A robot's forearm is a flat steel core between two plastic halves. Design the half that faces the body. One design must serve the left and the right arm, 2,000 a year together.

Datum: the middle of the forearm, in the core's middle plane; u toward the hand, v across, w toward your side. The core is 4 mm thick, with 4.5 mm holes at v 0 and u -95, -25 and 122. Tapping screws, 3.9 mm, come from the outer half through the first two; the outer half has a boss for one from your side at the third. That half is a full oval, 356 × 108 mm, with a rebate for a 1.5 mm lip. Its rim lies at w -0.25 in the middle and curves away from your side, as the square of u, to w -3.25 at both ends; the seam is 0.5 mm.

Two 12 mm posts leave the core at u 98 and 146, at v 15 in one arm and -15 in the other. They carry a tray frame that passes at w 26. A grey palm inlay, 94 × 77 × 1.6 mm, centred at u 119, lies flush and covers what it can. Wiped daily.

The core carries the tray, so this half only has to close round it. It is moulded in white ABS, 21 mm deep at the crown, which stays clear of the frame.

One tool for both arms is worth more than a tidy hand. I put 13 mm holes at all four possible post places, v 15 and -15. Each arm uses two, and the palm covers the others.

The wall is 2.5 mm at the rim and grows to 3.7 mm toward the crown. The palm's bed is sunk 1.7 mm, for inlay and bonding film, and 2 mm still remains under it, save at its edge toward the fingertips, where the wall is still growing and about 1.7 mm remains. The bed is 0.6 mm larger all round, which leaves room for the stub of the palm's gate.

Two bosses stand on the core and take the screws from the outer half. At the hand a 9 mm well takes the third screw from this side, where the palm hides its head. A 1.5 mm lip round the rim aligns the halves.

The model, in CadQuery:

```python
"""Forearm inner."""

import math
import cadquery as cq

SEAM = 0.5
TAPE = 0.1  # bonding film under an inlay
ARM_WALL = 2.5
BOSS_D, PILOT_D, WELL_D, WELL_FLOOR = 8.5, 3.1, 9, 2.5  # for tapping screws 3.9
CLEAR = {3: 3.4, 4: 4.5, 5: 5.5, 6: 6.6, 8: 9}  # clearance holes
GATE_ROOM = 0.6  # round an inlay, for the stub of its gate
FORE = dict(length=178, width=54, taper=0, full=2.8, thick=21, bow=-3)
PALM = dict(at=119, length=47, width=37, taper=-0.16, full=2.8)
INLAY_T = 1.6
CORE_T = 4
FORE_SCREWS = (-95, -25)
PALM_SCREW = 122
POST_D = 12
POSTS = (98, 146)
POST_DROP = 15
UP = cq.Vector(0, 0, 1)


def oval(full=2.0, count=32):
    """Points round a unit oval, from its -y end: 2 is a circle, 3 is full, 6 nearly square."""
    ways = [(math.sin(2 * math.pi * k / count), -math.cos(2 * math.pi * k / count)) for k in range(count)]
    return [(c / (r := (abs(c) ** full + abs(s) ** full) ** (1 / full)), s / r) for c, s in ways]


def centre(ring):
    return sum(ring, cq.Vector()) / len(ring)


def stepped(ring, inward, up=0.0):
    """A ring that runs anticlockwise, moved inward as seen from above, and up."""
    moved = []
    for k, p in enumerate(ring):
        ahead, back = ring[(k + 1) % len(ring)] - p, p - ring[k - 1]
        way = ahead / ahead.Length ** 2 + back / back.Length ** 2
        moved.append(p + UP.cross(way).normalized() * inward + UP * up)
    return moved


def inset(skin, depth):
    """The skin moved inward, square to itself, by depth (one number, or one for each ring)."""
    def way(a, b, c):
        return ((b - a) / (b - a).Length ** 2 + (c - b) / (c - b).Length ** 2).normalized()

    def along(i, j):
        k = min(max(i, 1), len(skin) - 2)
        middle = way(*(skin[n][j] for n in (k - 1, k, k + 1)))
        return middle if k == i else (skin[i][j] - skin[k][j]).normalized() * (2 * (i - k)) - middle

    normals = [[way(ring[j - 1], p, ring[(j + 1) % len(ring)]).cross(along(i, j)).normalized() for j, p in enumerate(ring)] for i, ring in enumerate(skin)]
    sign = math.copysign(1, normals[0][0].dot(centre(skin[0]) - skin[0][0]))
    depths = depth if isinstance(depth, list) else [depth] * len(skin)
    return [[p + n * (sign * d) for p, n in zip(ring, row)] for ring, row, d in zip(skin, normals, depths)]


def flattened(ring):
    middle = centre(ring)
    normal = sum(((a - middle).cross(b - middle) for a, b in zip(ring, ring[1:] + ring[:1])), cq.Vector()).normalized()
    return [p - normal * (p - middle).dot(normal) for p in ring]


def outline(ring):
    return cq.Wire.assembleEdges([cq.Edge.makeSpline(ring, periodic=True, parameters=list(range(len(ring) + 1)))])


def lofted(*runs):
    """A solid through skins and single rings, ruled from each to the next, with both ends flat."""
    runs = [[run] if isinstance(run[0], cq.Vector) else list(run) for run in runs]
    runs[0][0], runs[-1][-1] = flattened(runs[0][0]), flattened(runs[-1][-1])
    steps = [[a[-1], b[0]] for a, b in zip(runs, runs[1:])]
    faces = [cq.Face.makeFromWires(outline(ring)) for ring in (runs[0][0], runs[-1][-1])]
    for run in runs + steps:
        if len(run) > 1:
            loft = cq.Solid.makeLoft([outline(ring) for ring in run], len(run) == 2)
            faces += [face for face in loft.Faces() if face.geomType() != "PLANE"]  # the sides, without end caps
    return cq.Solid.makeSolid(cq.Shell.makeShell(faces))


def half_shell(skin, wall, lip, crown):
    """A moulded half with its rim down: a lip of that height, and a wall that grows to crown."""
    rim = skin[0]
    edge = [stepped(rim, wall - 0.1, -lip), stepped(rim, wall / 2 + 0.2, -lip), stepped(rim, wall / 2 + 0.15)]
    foot = stepped(rim, wall, 0.5)
    inner = inset(skin, [wall + (crown - wall) * min(k / 3, 1) for k in range(len(skin))])
    return lofted(skin[::-1], *edge[::-1], [foot] + above(inner, foot))


def above(skin, ring, by=2.5):
    return [r for r in skin if min(p.z - q.z for p, q in zip(r, ring)) > by]


def under(skin, depth, reach=40):
    """All that lies deeper than depth under a half shell's skin."""
    rings = inset(skin, depth)
    low = min(q.z for q in rings[0]) - reach
    return lofted([cq.Vector(p.x, p.y, low) for p in rings[0]], rings)


def meets(shape, start):
    """Where a line up from start first meets shape, and the shape's normal there."""
    outside = cq.Edge.makeLine(start, start + UP * 100).cut(shape)
    hit = sorted(outside.Vertices(), key=lambda v: v.Z)[1]
    face = min(shape.Faces(), key=lambda f: f.distance(hit))
    return hit.Center(), face.normalAt(hit.Center())


def cone(start, d, length, draft=0.6):
    """A drafted pin that widens upward from d at start."""
    return cq.Solid.makeCone(d / 2, d / 2 + length * math.tan(math.radians(draft)), length, start, UP)


def rod(start, d, length):
    return cq.Solid.makeCylinder(d / 2, length, start, UP)


def boss(shell, start, d=BOSS_D, sink=1.2):
    """A boss from its free end at start into the wall of shell."""
    point, normal = meets(shell, start)
    normal = normal if normal.dot(UP) > 0 else -normal
    beyond = cq.Workplane(cq.Plane(origin=point + normal * sink, normal=normal)).box(200, 200, 200, centered=(True, True, False))
    return cq.Workplane(obj=cone(start, d, (point - start).Length + 3 * d)).cut(beyond)


def well(start, d=WELL_D, floor=WELL_FLOOR, length=70):
    """The hollow of a screw well whose floor bears at start."""
    return cone(start + UP * floor, d, length)


def paddle_plan(length, width, taper, full, at=0, grow=0.0, **_):
    return [cq.Vector(at - (length + grow) * s, (width + grow) * (1 - taper * s) * c, 0) for c, s in oval(full, 40)]


def paddle_skin(limb, side):
    """One half of a limb with its crown up: side 1 is the outer half, -1 the inner."""
    shares = [(math.cos(a) ** 0.8 - 0.015 * math.sin(a) * math.cos(a), math.sin(a) ** 0.8) for a in map(math.radians, (0, 7, 16, 26, 37, 48, 59, 69, 77, 83, 87, 89))]
    return [[cq.Vector(x := p.x * wide, p.y * wide, SEAM / 2 + limb["thick"] * high - side * limb["bow"] * (x / limb["length"]) ** 2) for p in paddle_plan(**limb)] for wide, high in shares]


CROWN = ARM_WALL + 1.2  # the wall under an inlay, before its bed is sunk


def cover_region(cover, grow=0.0):
    plan = cq.Face.makeFromWires(outline([p - UP * 30 for p in paddle_plan(**cover, grow=grow)]))
    return cq.Solid.extrudeLinear(plan, UP * 80)


def bed(skin, cover):
    return cover_region(cover, GATE_ROOM).cut(under(skin, INLAY_T + TAPE, 60))


FORE_WELLS, PALM_WELL = [cq.Vector(u, 0, CORE_T / 2) for u in FORE_SCREWS], cq.Vector(PALM_SCREW, 0, CORE_T / 2)

skin = paddle_skin(FORE, -1)
shell = half_shell(skin, ARM_WALL, 1.5, CROWN)
half = (
    cq.Workplane(obj=shell)
    .cut(bed(skin, PALM))
    .union(boss(shell, PALM_WELL, WELL_D + 4, 1))
    .cut(well(PALM_WELL, length=40))
    .cut(rod(PALM_WELL - UP, CLEAR[4], 10))
)
for p in FORE_WELLS:
    half = half.union(boss(shell, p))
for p in FORE_WELLS:
    half = half.cut(rod(p, PILOT_D, max((meets(shell, p)[0] - p).Length + 0.2, 10.5)))

posts = (
    cq.Workplane("XY")
    .pushPoints([(u, v) for u in POSTS for v in (POST_DROP, -POST_DROP)])
    .circle((POST_D + 1) / 2)
    .extrude(50)
)
half = half.cut(posts)  # one mould serves both arms

result = half
```
